In a three-jaw gripper, one sliding part turns the piston's 8 mm stroke into 6 mm of radial travel at three jaws, 120° apart. It must push them open and pull them shut.

Heights are from this part's underside.

- Slanted T-slot in each jaw: 37° from the axis, its outer face at radius 14.8 at height 0, moving outward with height. Flange room 9.7 wide and 2.66 deep, neck 5.2 wide, lips 2.37 thick.
- When closed, the jaws cover only the lowest 4.7 mm.
- Housing: ways 10 wide to radius 21.5, roof at 7.9 when closed; above it a 14 mm guide ring and seal.
- Piston: seat 14 in diameter, its shoulder at 25.8, held by an M6 screw from above; the joint must be airtight.
- Pull 1,150 N, push 1,270 N at 8 bar; one jaw may take it all.
- It is assembled from the jaw side, into jaws already in place.
- The grinding wheel needs 2.5 mm of room. 400 a year, greased.

Sliding under load in both directions calls for hard, ground faces, so this is 16MnCr5: turned with its stem in one piece, the three hooks milled, then case-hardened and ground.

Each hook is a T. Its outer face pushes the jaw open and the backs of its flanges pull it shut. The flanges are 9.4 wide and 2.6 thick. The groove behind them is 2.7 wide, so the wheel gets in. The web is 4.8 wide. If one jaw takes the whole pull, 1,150 / 0.6 = 1,920 N acts over 4.8 × 5.9 mm, or 68 MPa.

The top of each flange tapers at 20°, so it finds its T-slot as the part is pushed in. The arms are 7.7 high, 0.2 under the roof.

The stem is ground to 13.95, with a 1 mm relief at its foot where the wheel runs out. Its end holds the M6 thread and a shallow seat for an O-ring.

The model, in CadQuery:

```python
"""Wedge hook."""

from math import hypot
import cadquery as cq

PITCH = {2: 0.4, 2.5: 0.45, 3: 0.5, 4: 0.7, 5: 0.8, 6: 1}
TAP_DRILL = {2: 1.6, 2.5: 2.05, 3: 2.5, 4: 3.3, 5: 4.2, 6: 5}
RUN_OUT = 1.6  # pitches of drilled hole beyond a blind thread
SEAT_DEEP = 0.75
EDGE = 0.4
LEAD_IN = 0.5
JAW_STROKE = 6
STEM_D = 14
STROKE = 8
RUN = 0.05  # running clearance, taken off the shaft
LOBES = (0, 120, 240)
FLOOR_Z = 20.8
GUIDE_Z = 26.8
STEP_Z = 2.5
HOOK_W, HOOK_WEB, HOOK_FLANGE, HOOK_LIP = 9.4, 4.8, 2.6, 2.7
HOOK_FOOT_R, WEDGE_D, WEDGE_H, WEDGE_FILLET = 14.8, 40, 7.7, 3.2
HOOK_NOSE, HOOK_NOSE_ANGLE = 6.5, 20  # from there up the slope each flange tapers, and finds its T-slot
WEDGE_Z = STEP_Z + STROKE
STEM_RELIEF_D, STEM_RELIEF_W = 13.4, 1
END_SEAT_D = 9.2
STEM_THREAD = 13.3
STEM_SEAT = 1.5
END_GAP = 0.5  # at the rim, at either stop: lets the air spread
PISTON_Z = FLOOR_Z + END_GAP + STROKE
CUP_H = GUIDE_Z - FLOOR_Z - END_GAP
STEM_TOP = PISTON_Z + CUP_H + STEM_SEAT - WEDGE_Z


def hook_face(foot_z):
    """The slanted face of a hook whose foot is at that height: x runs up the slope, z out into the jaw."""
    return cq.Plane((HOOK_FOOT_R, 0, foot_z), (JAW_STROKE, 0, STROKE), (STROKE, 0, -JAW_STROKE))


def drilled_depth(d, deep):
    return deep + RUN_OUT * PITCH[d]


def tapped(d, deep):
    """A blind tapped hole that runs down from z = 0."""
    drill = cq.Workplane("XY").circle(TAP_DRILL[d] / 2).extrude(-drilled_depth(d, deep))
    return sink(d, deep).union(drill)


def sink(d, deep):
    """A round cut that runs down from z = 0."""
    return cq.Workplane("XY").circle(d / 2).extrude(-deep)


def wedge_arms():
    arm = cq.Workplane("XY").center(WEDGE_D / 2, 0).rect(WEDGE_D, HOOK_W).extrude(WEDGE_H)
    arms = arm
    for angle in LOBES[1:]:
        arms = arms.union(arm.rotate((0, 0, 0), (0, 0, 1), angle))
    arms = (
        arms.edges("|Z")
        .filter(lambda e: hypot(e.Center().x, e.Center().y) < HOOK_W)
        .fillet(WEDGE_FILLET)
    )
    return arms.intersect(cq.Workplane("XY").circle(WEDGE_D / 2).extrude(WEDGE_H))


face = hook_face(0)
slope = cq.Workplane(face).rect(WEDGE_D, HOOK_W + 2).extrude(WEDGE_H)
grooves = (  # grooves for the jaw's lips
    cq.Workplane(face)
    .workplane(offset=-HOOK_FLANGE)
    .pushPoints([(WEDGE_H / 2, (HOOK_WEB + HOOK_W) / 2), (WEDGE_H / 2, -(HOOK_WEB + HOOK_W) / 2)])
    .rect(WEDGE_D / 2 + WEDGE_H, HOOK_W)
    .extrude(-HOOK_LIP)
)
cuts = [slope, grooves]
for side in (1, -1):
    cuts.append(
        cq.Workplane(face)
        .transformed(offset=(HOOK_NOSE, side * HOOK_W / 2, 0), rotate=(0, 0, -side * HOOK_NOSE_ANGLE))
        .center(HOOK_W / 2, side * HOOK_W / 2)
        .rect(HOOK_W, HOOK_W)
        .extrude(-HOOK_FLANGE)
    )

wedge = wedge_arms()
for angle in LOBES:
    for tool in cuts:
        wedge = wedge.cut(tool.rotate((0, 0, 0), (0, 0, 1), angle))

r, relief = (STEM_D - RUN) / 2, WEDGE_H + STEM_RELIEF_W
stem = (
    cq.Workplane("XZ")
    .polyline([
        (0, WEDGE_H),
        (STEM_RELIEF_D / 2, WEDGE_H),
        (STEM_RELIEF_D / 2, relief),
        (r, relief),
        (r, STEM_TOP - 2 * LEAD_IN),
        (r - EDGE, STEM_TOP),
        (0, STEM_TOP),
    ])
    .close()
    .revolve(360, (0, 0, 0), (0, 1, 0))
)

result = (
    wedge.union(stem)
    .cut(tapped(6, STEM_THREAD).translate((0, 0, STEM_TOP)))
    .cut(sink(END_SEAT_D, SEAT_DEEP).translate((0, 0, STEM_TOP)))
)
```
